Two of these hold the top yoke of a transformer, one on each face of the core. Datum: the middle of the core's top edge; x along it, out from the core's face, and down; in mm.

- The core is 320 wide. The coils begin 60 down.
- M10 bolts in 12.8 insulating sleeves squeeze the laminations at x ±65, 30 down.
- M8 tie rods from the core's foot pull the yoke down at x ±65, 35 out.
- On top it carries a rectifier on M6 supports at x ±100, 30 out.
- A terminal strip goes on its outer face with M3 screws at x ±35, 30 down.
- The transformer, about 60 kg, is lifted by shackles at x ±140, 30 out, on both clamps.

Needed: 400 a year.

The clamp pushes in two directions, inward on the laminations and downward on the yoke, so an angle section suits it. I saw 50 x 50 x 5 mm S235 angle to 320 mm, the core's width. One leg lies against the core and reaches 50 mm down, which spreads the bolts' pressure over most of the yoke and ends 10 mm above the coils. The other leg points outward, level with the core's top.

All the rest is holes, drilled in a jig. The leg on the core has two of 13 mm for the sleeved bolts and two tapped M3 for the terminal strip. The level leg has 9 mm holes for the tie rods, 6.6 mm for the rectifier's supports and 12 mm for lifting. A shackle can't go straight into these last holes, as its pin would stand upright, along the pull. So for the lift I put an M10 lifting eye bolt to DIN 580 in each, with a washer and nut under the leg, and the shackle goes in the eye. Its 17 mm thread is enough for leg, washer and nut, which make 15.4 mm. It's rated for 170 kg on a sling at 45 degrees, where half the transformer makes 42 kg. The four come out after the lift, so one set serves every transformer. The rectifier's board reaches x ±130, in the way of shackles and slings, so it must be off for the lift. Four slings seldom pull alike on a stiff load, so I count on only two of them: 60 kg then makes about 300 N each, which 5 mm steel carries easily. Zinc plating keeps it from rusting.

The model, in FreeCAD:

```python
"""Core clamp. The tie rods draw it and the yoke down onto the limbs; its outer holes take the eye bolts for the lifting shackles."""

import FreeCAD as App
import Part
from FreeCAD import Vector


def both(u):
    return (-u, u)


CLEAR = {3: 3.4, 4: 4.5, 5: 5.5, 6: 6.6, 8: 9, 10: 11, 12: 13.5}
STACK = 80
TX_ANGLE, TX_ANGLE_T, TX_ANGLE_L, TX_TIE_X, TX_TIE_Z, TX_FOOT_X, TX_FOOT_Y, TX_POST_X = 50, 5, 320, 65, 30, 140, 70, 100
TX_ROD_Y = 75
TX_BOLT_HOLE = 13
ARC_STRIP_X = 35

Y = Vector(0, 1, 0)
Z = Vector(0, 0, 1)


def holes(d, x, y, z, axis):
    """A pair of drills at -x and x, as long as the angle is thick."""
    return [Part.makeCylinder(d / 2, TX_ANGLE_T, Vector(u, y, z), axis) for u in both(x)]


def core_angle():
    """Its back lies on the core at y = 0; z runs down from the core's top, so the model stands upside down."""
    corner = Vector(-TX_ANGLE_L / 2, 0, 0)
    flange = Part.makeBox(TX_ANGLE_L, TX_ANGLE, TX_ANGLE_T, corner)
    back = Part.makeBox(TX_ANGLE_L, TX_ANGLE_T, TX_ANGLE, corner)
    angle = flange.fuse(back).removeSplitter()
    return angle.cut(
        holes(TX_BOLT_HOLE, TX_TIE_X, 0, TX_TIE_Z, Y)
        + holes(12, TX_FOOT_X, TX_FOOT_Y - STACK / 2, 0, Z)
    )


result = core_angle().cut(
    holes(CLEAR[8], TX_TIE_X, TX_ROD_Y - STACK / 2, 0, Z)
    + holes(CLEAR[6], TX_POST_X, TX_FOOT_Y - STACK / 2, 0, Z)
    + holes(3, ARC_STRIP_X, 0, TX_TIE_Z, Y)
)
Part.show(result)
```
